- Backs the first part of the thumb in an air-driven exercise glove, and carries the drive's thrust back to the hand.
- Datum: the thumb's first bend, on the centreline; x runs to the tip.
- The hand panel lies underneath and ends at x = -1. A sleeve's foot stands on it, with its front at x = -9.5.
- Three clips sit on top at x = 7.5, 22.5 and 37.5. Each foot is 17 mm wide and 7 mm long. Two hooks pass up through the cloth at each clip, 3 mm long, between 5.3 and 6.8 mm from the centreline.
- The next panel is sewn on at x = 45, across 31 mm.
- Bends up to 12° at x = 0 and 15, and 28° at 30 and 45, some 43,000 times.
- Pull along x: 15.3 N. Worn against skin and washed.
- 50,000 a year.

The piece has to bend freely and yet stretch little under 15.3 N. Jersey-faced neoprene, 2 mm thick, bends easily; its stretch at that pull has to be tested. A steel-rule die cuts the outline and slots in one stroke.

It starts at x = -8. That laps the hand panel by 7 mm for sewing and stays 1.5 mm clear of the sleeve's foot. On one side the edge begins 9.5 mm from the centreline, 1 mm outside the clips' feet; on the other it swells to about 17 mm. Both run out to the full 31 mm before the seam, where the pull is 15.3 / 31 = 0.49 N/mm.

Each clip gets two slots of 4 × 2 mm, centred 5.8 mm off the centreline. They pass the hooks with their barbs and leave at least 2.7 mm of cloth to the edge.

The part in CadQuery (millimetres):

```python
"""Thumb panel."""

import cadquery as cq

PITCH = 15
SNAP_T = 1
STUD_HOOKS = (3, 6.3)
CLOTH = 2
THUMB_W = 31
HOLE_W = 2

HALF, LAP = THUMB_W / 2, -8  # the backing laps the hand panel as far back as this
MID_CLIP = 4  # the clip on the mid panel
# right and left edge of the first panel, from the hand outward: (x, y, radius)
RIGHT = [(LAP, -9.5, 1), (12, -9.5, 10), (26, -HALF, 10)]
LEFT = [(LAP, 12, 4), (6, 18, 20), (24, HALF, 20)]


def clip_x(k):
    return (k - 0.5) * PITCH


count = MID_CLIP - 1
end = count * PITCH
corners = [*RIGHT, (end, -HALF, 0), (end, HALF, 0), *LEFT[::-1]]

panel = cq.Workplane("XY").polyline([(x, y) for x, y, _ in corners]).close().extrude(-CLOTH)
for x, y, radius in corners:
    if radius:
        panel = panel.edges(cq.selectors.NearestToPointSelector((x, y, -CLOTH / 2))).fillet(radius)

# The slots for each plate's two hooks
hook_y = STUD_HOOKS[1] - SNAP_T / 2
slots = (
    cq.Workplane("XY")
    .pushPoints([(clip_x(k), side * hook_y) for k in range(1, count + 1) for side in (-1, 1)])
    .slot2D(STUD_HOOKS[0] - SNAP_T + HOLE_W, HOLE_W)
    .extrude(-CLOTH)
)

result = panel.cut(slots)
```
